This shell is the upper half of a rescue drone's tail cone, and a parachute fires out through it. Measured from the middle of the ring seam in front, on the split plane: the lower half's edge is 364 mm wide at the seam and 76 mm wide 806 mm aft, the fuselage in front stands 114 mm above the split, and a flat 3 mm shelf lies in the split plane from 134 to 796 mm aft. The launcher, 88 mm across, rises 62 mm aft on the centre line, and M3 threads wait behind the skin 8 mm aft, 29 mm up and 171 mm to each side; the shell sees rain, sun and 120 km/h, and four are needed a year.

At four a year the shell has to come off a cheap former, so I form it from ABS sheet with a 1.2 mm wall. It is painted outside, since bare ABS turns brittle in the sun. The split runs within about 2 mm of the tail's widest line, which lets the half lift off its former in one direction.

The front edge stops 0.2 mm short of the ring seam. The lower edge stops just above the split plane, leaving room for the glue that joins it to the shelf's rim and the lower half. The back is closed by its own end wall, about 10 mm high, so no separate cap is needed.

A 92 mm opening gives the 88 mm launcher 2 mm all round, so it can fire and can also be lifted out for service. Two 3.4 mm holes take the M3 screws at the front corners, where the shell would otherwise lift from the seam.

CAD program (CadQuery, mm):

```python
"""Upper tail."""

import math
import cadquery as cq

SEAM, GLUE = 0.2, 0.15  # gap on each side of a seam; glue line
CLEAR = {3: 3.4}  # clearance holes
BELLY, CROWN, SHOULDER = -282, -5, (158, -19)
SHELL = 1.2
TAIL_ROWS = [
    (250, BELLY, 152, 183, -122, 175, -113, *SHOULDER, CROWN),
    (280, BELLY, 151.5, 182.5, -121, 174.5, -112, 157.5, -19.5, -5.5),
    (390, BELLY, 143, 173, -117, 165, -108, 146, -25, -11),
    (445, -270, 131, 163, -115, 154, -106, 133, -35, -22),
    (520, -234, 104, 143, -112, 133, -104, 108, -56, -45),
    (600, -184, 79, 120, -110, 110, -102, 82, -73, -64),
    (680, -142, 60, 100, -108, 91, -100, 62, -82, -76),
    (780, -120, 48, 79, -105, 71, -96, 46, -86, -81),
    (920, -111, 38, 57, -100, 51, -92, 33, -85, -82),
    (1066, -101, 28, 39, -94.5, 34, -88, 22, -85, -84),
]
ROUNDING = [(0.035, 0.1), (0.04, 0.3), (0.3, 0.05), (0.4, 0.28), (0.6, 0.6)]
LEAST_ROUNDING = 4
TAIL_SEAM = 260
SPLIT_Z = -123.5
SEAM_TILT = 2.1
SPLIT = cq.Location((0, TAIL_SEAM, SPLIT_Z)) * cq.Location((0, 0, 0), (1, 0, 0), SEAM_TILT)  # the tail parts in its XY plane; the ring seam in front stands square to it
TAIL_SCREW_Z = -94
SEAM_SCREW_EDGE = 8
CHUTE_HOLE = (62, 92)  # in the frame SPLIT: y, diameter


def eased(rows, count):
    """Rows at even steps, on curves that pass through the given ones and never overshoot them."""
    steps = [math.hypot(b[0] - a[0], max(abs(v - u) for u, v in zip(a[1:], b[1:]))) for a, b in zip(rows, rows[1:])]
    rates = [[(v - u) / h for u, v in zip(a, b)] for a, b, h in zip(rows, rows[1:], steps)]
    slopes = [rates[0], *([2 * p * q / (p + q) if p * q > 0 else 0 for p, q in zip(a, b)] for a, b in zip(rates, rates[1:])), rates[-1]]
    out = []
    for i in range(count):
        s, k = i * sum(steps) / (count - 1), 0
        while k < len(steps) - 1 and s > steps[k]:
            s, k = s - steps[k], k + 1
        t, h = s / steps[k], steps[k]
        out.append(tuple((1 + 2 * t) * (1 - t) ** 2 * a + t * (1 - t) ** 2 * h * p + t * t * (3 - 2 * t) * b + t * t * (t - 1) * h * q
                         for a, b, p, q in zip(rows[k], rows[k + 1], slopes[k], slopes[k + 1])))
    return out


def corners(row):
    """The nine corners of a section, from the left belly edge over the crown to the right one."""
    y, belly, belly_x, chine_x, chine_z, ledge_x, ledge_z, shoulder_x, shoulder_z, crown = row
    half = [(belly_x, belly), (chine_x, chine_z), (ledge_x, ledge_z), (shoulder_x, shoulder_z)]
    return [cq.Vector(x, y, z) for x, z in (*half, (0, crown), *((-x, z) for x, z in half[::-1]))]


def hull_section(row, wall, before, after):
    """A section with rounded corners, drawn in by wall; before and after are its neighbours, which give the skin's slope."""
    points, shares = corners(row), [*ROUNDING, *(r[::-1] for r in ROUNDING[-2::-1])]
    count = len(points)
    inward = [cq.Vector(points[k - 1].z - points[k].z, 0, points[k].x - points[k - 1].x).normalized() for k in range(count)]
    runs = [b - a for a, b in zip(corners(before), corners(after))]
    bends = []
    for k in range(count):
        n = (k + 1) % count
        a, b = (way * (wall * math.hypot(1, way.dot(runs[k]) / runs[k].y)) for way in (inward[k], inward[n]))
        back, on = (side * max(share, min(LEAST_ROUNDING / side.Length, 0.38))
                    for side, share in zip((points[k - 1] - points[k], points[n] - points[k]), shares[k]))
        middle = points[k] + (a + b) * (1 / (1 + inward[k].dot(inward[n])))
        bends.append([points[k] + back + a, middle, points[k] + on + b])
    edges = []
    for k in range(count):
        edges.append(cq.Edge.makeBezier(bends[k]))
        edges.append(cq.Edge.makeLine(bends[k][2], bends[(k + 1) % count][0]))
    return cq.Wire.assembleEdges(edges)


def hull_sections(rows, wall, count=26):
    rows = eased(rows, count)
    return [hull_section(rows[k], wall, rows[max(k - 1, 0)], rows[min(k + 1, count - 1)]) for k in range(count)]


def tail_form(wall=0.0):
    """Lofted in two lengths, so that the belly is flat over the rear leg."""
    sections = hull_sections([*TAIL_ROWS[:-1], (TAIL_ROWS[-1][0] - wall, *TAIL_ROWS[-1][1:])], wall)
    center = sections[-1].BoundingBox().center
    sections[-1] = sections[-1].rotate(center, center + cq.Vector(1, 0, 0), SEAM_TILT)  # the tip stands square to the split plane
    front, rear = cq.Solid.makeLoft(sections[:5]), cq.Solid.makeLoft(sections[4:])
    return cq.Workplane(obj=front).union(cq.Workplane(obj=rear)).val()


def seam_y(local_y, z):
    return TAIL_SEAM + local_y / math.cos(math.radians(SEAM_TILT)) - (z - SPLIT_Z) * math.tan(math.radians(SEAM_TILT))


def on_flank(rows, y, z, side):
    """A place on the flat of the upper flank, and the direction pointing out."""
    fine = eased(rows, 200)

    def x_at(y, z):
        a, b = next((a, b) for a, b in zip(fine, fine[1:]) if b[0] > y)
        low, high = corners([u + (v - u) * (y - a[0]) / (b[0] - a[0]) for u, v in zip(a, b)])[2:4]
        return low.x + (high.x - low.x) * (z - low.z) / (high.z - low.z)

    place = cq.Vector(side * x_at(y, z), y, z)
    out = cq.Vector(side * 2, x_at(y - 1, z) - x_at(y + 1, z), x_at(y, z - 1) - x_at(y, z + 1))
    return place, out.normalized()


def tail_screw(side):
    place, out = on_flank(TAIL_ROWS, seam_y(SEAM_SCREW_EDGE, TAIL_SCREW_Z), TAIL_SCREW_Z, side)
    return cq.Solid.makeCylinder(CLEAR[3] / 2, 8, place - out * 4, out)


half = (
    cq.Workplane(obj=tail_form().moved(SPLIT.inverse))
    .intersect(
        cq.Workplane("XY", origin=(0, SEAM, GLUE / 2))
        .box(4000, 1000 - SEAM, 300 - GLUE / 2, centered=(True, False, False))
    )
    .cut(cq.Workplane(obj=tail_form(SHELL).moved(SPLIT.inverse)))
)
for side in (1, -1):  # left, right
    half = half.cut(cq.Workplane(obj=tail_screw(side).moved(SPLIT.inverse)))

half = half.cut(
    cq.Workplane("XY", origin=(0, CHUTE_HOLE[0], 60)).circle(CHUTE_HOLE[1] / 2).extrude(90)
)

result = half
```
